This is the chin of a toy car: it closes the bonnet's mouth from below and carries what shows there. Datum: x from the middle, y rearward, z up. In the car, the floor is at z 174.5.

- Bonnet: rim at z 193, front near y -18. The mouth's half-outline (x, z) is 39,193; 32.6,203; 12.6,203; above that it narrows to an arch for the grille.
- Chest frame: flat from z 196 to 199. 2.6 x 10 screws from below, at x ±7.5, y -8.4 and x ±47, y 8.5, pass through it into the bonnet.
- Grille: back at y -16.6. Two 4.6 mm bosses at x 0, z 192.5 and 204.8 end at y -12.6 and take 2.2 mm screws from behind.
- A 3 mm infrared LED and a 3 mm phototransistor look forward at x ±23, z 200.3, flange fronts at y -7.2.
- Two mesh inserts, each with a 2.6 x 6 mm key centred at x ±30.8, z 194.6.

It meets furniture first: 750 g at 0.7 m/s. 200,000 a year.

A bump brings 0.5 × 0.75 × 0.7² = 0.18 J, so I want a tough moulding with its load led into the frame. ABS does that. A 2 mm plate at z = 185 to 187 forms the chin, 10.5 mm above the floor and just ahead of the bonnet.

Four hollow posts rise to the frame at z = 196. The screw heads sit inside them at z = 194.3, which leaves 10 - 1.7 - 3 = 5.3 mm of thread in the bonnet. One set of screws thus clamps chin, frame and bonnet together. Two struts reach up to the bonnet's rim near the corners.

A 2 mm wall stands on the plate and fills the mouth with 0.2 mm of gap. It has steps for the look of an intake, pockets for the mesh keys, and holes for the infrared pair with a thicker pad behind each as a seat. A taller block in the middle carries the grille. All the wall's holes run front to back, so slides from the front form them.

The model, in FreeCAD:

```python
"""Splitter."""

import math

import FreeCAD as App
import Part
from FreeCAD import Vector

WALL = 2.0
DRAFT, RIB_DRAFT, ROUND_DRAFT = 1.0, 0.6, 0.9
CLEAR = 2.9
SMALL_BOSS = 4.6
SMALL_CLEAR = 2.4
FRAME_Z, SPLITTER_Z, HOOD_RIM = (196, 199), (185, 187), 193
CHEST_SCREWS, CHEST_SEAT = [(7.5, -8.4), (47, 8.5)], 194.3
EYE_AT = (23, -6.2, 200.3)  # the back of the flange of the hand sensor's emitter, and of its receiver at -x
GRILLE_BACK = -16.6
GRILLE_SCREWS, GRILLE_SEAT = (192.5, 204.8), -10.6  # z of the two screws from behind, and y under their heads
MESH_FOOT = ((28.6, -9.6), (36.6, -7.3))  # the intake wall's line behind each side mesh
MESH_Z, MESH_KEY = SPLITTER_Z[1] + 2.6, (1, 3.6, 2, 8)  # its lower edge, and the key on its back


def spot(axis, u, v, w):
    return Vector(*{"x": (w, u, v), "y": (u, w, v), "z": (u, v, w)}[axis])


def rect(u0, u1, v0, v1, r=0):
    return [(u0, v0, r), (u1, v0, r), (u1, v1, r), (u0, v1, r)]


def sym(half):
    """An outline or a set of points with its mirror image in x."""
    return list(half) + [(-p[0], *p[1:]) for p in reversed(half) if p[0]]


def both(*solids):
    return [s for solid in solids for s in (solid, solid.mirror(Vector(0, 0, 0), Vector(1, 0, 0)))]


def polar(centre, r, degrees):
    return (centre[0] + r * math.cos(math.radians(degrees)), centre[1] + r * math.sin(math.radians(degrees)))


def corners(outline):
    """Each corner with its radius and the directions that lead in and out."""
    points = [Vector(p[0], p[1], 0) for p in outline]
    for k, p in enumerate(points):
        yield p, (*outline[k], 0)[2], (p - points[k - 1]).normalize(), (points[(k + 1) % len(points)] - p).normalize()


def inset(outline, d):
    hand = math.copysign(1, sum(a[0] * b[1] - a[1] * b[0] for a, b in zip(outline, outline[1:] + outline[:1])))
    out = []
    for p, r, a, b in corners(outline):
        q = p + Vector(-a.y - b.y, a.x + b.x, 0) * (hand * d / (1 + a.dot(b)))
        out.append((q.x, q.y, r and max(r - d * math.copysign(1, hand * a.cross(b).z), 0.1)))
    return out


def around(*circles):
    """The outline of a band laid anticlockwise round circles (u, v, radius)."""
    normal = lambda a, b: math.degrees(math.atan2(b[1] - a[1], b[0] - a[0]) - math.acos((a[2] - b[2]) / math.dist(a[:2], b[:2])))
    out = []
    for k, c in enumerate(circles):
        start = normal(circles[k - 1], c)
        turn = (normal(c, circles[(k + 1) % len(circles)]) - start) % 360
        out += [(*polar(c, c[2] / math.cos(math.radians(turn / 4)), start + turn * f), c[2]) for f in (0.25, 0.75)] if c[2] else [c]
    return out


def sketch(axis, outline, level):
    runs = []
    for p, r, a, b in corners(outline):
        turn = a.getAngle(b)
        t = r * math.tan(turn / 2)
        run = [p - a * t, p + (b - a).normalize() * (r / math.cos(turn / 2) - r), p + b * t] if r else [p]
        runs.append([spot(axis, q.x, q.y, level) for q in run])
    edges = []
    for run, after in zip(runs, runs[1:] + runs[:1]):
        if len(run) == 3:
            edges.append(Part.Arc(*run).toShape())
        if (run[-1] - after[0]).Length > 1e-5:
            edges.append(Part.LineSegment(run[-1], after[0]).toShape())
    return Part.Wire(edges)


def lofted(axis, *levels):
    """A ruled loft through (outline, level) pairs."""
    return Part.makeLoft([sketch(axis, outline, level) for outline, level in levels], True, True)


def prism(axis, outline, a, b, draft=DRAFT):
    """The outline at a, extruded to b, narrowing by the draft."""
    if not draft:
        return Part.Face(sketch(axis, outline, a)).extrude(spot(axis, 0, 0, b - a))
    return lofted(axis, (outline, a), (inset(outline, abs(b - a) * math.tan(math.radians(draft))), b))


def peg(axis, at, d, a, b, draft=ROUND_DRAFT):
    """A round of diameter d at a, narrowing toward b by the draft."""
    base, direction, height = spot(axis, *at, a), spot(axis, 0, 0, b - a), abs(b - a)
    if not draft:
        return Part.makeCylinder(d / 2, height, base, direction)
    return Part.makeCone(d / 2, d / 2 - height * math.tan(math.radians(draft)), height, base, direction)


def boss(axis, at, tip, root, d):
    return peg(axis, at, d, tip, root, -ROUND_DRAFT)


def bore(axis, at, d, a, b):
    return peg(axis, at, d, a, b, 0)


HOOD_MOUTH = sym([(44, 180), (39, HOOD_RIM), (32.6, 203.3, 2), (12.6, 203.3), (12.2, 214.5, 10.8)])


def splitter_pins():
    """The holes through the intake wall, from the front: for the hand sensor, the side meshes' keys and the grille's bosses."""
    (u0, u1, v0, v1), start = MESH_KEY, -60
    pocket = prism("y", rect(MESH_FOOT[0][0] + u0 - 0.1, MESH_FOOT[0][0] + u1 - 0.1, MESH_Z + v0 - 0.05, MESH_Z + v1 + 0.05), -6.4, start, 0)
    bosses = [bore("y", (0, z), SMALL_BOSS + 0.2, start, GRILLE_SEAT - WALL).fuse(bore("y", (0, z), SMALL_CLEAR, start, GRILLE_SEAT + 0.2)) for z in GRILLE_SCREWS]
    return [*both(bore("y", EYE_AT[::2], 3.05, start, EYE_AT[1] - 1), pocket), *bosses]


z0, z1 = SPLITTER_Z
plate = [(13, -21.5, 8), (38, -13.5), (52, -9, 20), (68.5, 3, 1.5), (61, 8.5), (52, 8.5), (52, 13, 2), (42, 13, 2), (34, 0), (26, -3.5), (13, -3)]
wall = [(11.5, -13.6), (20, -11), MESH_FOOT[0], MESH_FOOT[1], (38, -6.4)]

splitter = prism("z", sym(plate), z0, z1)
intake = prism("z", sym(wall + [(x - 0.4, y + WALL) for x, y in wall[::-1]]), z1 - 1, 203, RIB_DRAFT)
splitter = splitter.fuse(intake.common(prism("y", inset(HOOD_MOUTH, 0.2), -30, 0, 0)))
for top, out in ((191.5, 1.2), (196, 0.6)):  # the steps in each intake
    line = [*wall[:2], (27.6, -9.8)]
    splitter = splitter.fuse(both(prism("z", [(x, y - out) for x, y in line] + [(x, y + 1) for x, y in line[::-1]], z1 - 1, top, RIB_DRAFT)))
splitter = splitter.fuse(prism("z", rect(-9, 9, GRILLE_BACK, -14.8), z1 - 1, 189.5, RIB_DRAFT))
splitter = splitter.fuse(prism("z", [(-4.3, -13.65), (4.3, -13.65), (2.9, GRILLE_SEAT + 0.13), (-2.9, GRILLE_SEAT + 0.13)], z1 - 1, GRILLE_SCREWS[1] + 3.6, RIB_DRAFT))  # carries the grille
for at in CHEST_SCREWS:  # hollow posts
    splitter = splitter.fuse(both(boss("z", at, FRAME_Z[0], z1 - 1, 7.8)))
    splitter = splitter.cut(both(boss("z", at, CHEST_SEAT, z0 - 1, 5.3), bore("z", at, CLEAR, z0, 200)))
splitter = splitter.fuse(both(prism("z", around((51.5, 1, 1.4), (55, 4, 1.4)), z1 - 1, HOOD_RIM)))  # struts under the bumper
splitter = splitter.fuse(both(prism("z", rect(EYE_AT[0] - 2.7, EYE_AT[0] + 2.7, -9.3, EYE_AT[1] - 1.1), 202.9, z1 - 1, -RIB_DRAFT)))
splitter = splitter.cut(splitter_pins()).removeSplitter()

result = splitter
Part.show(result)
```
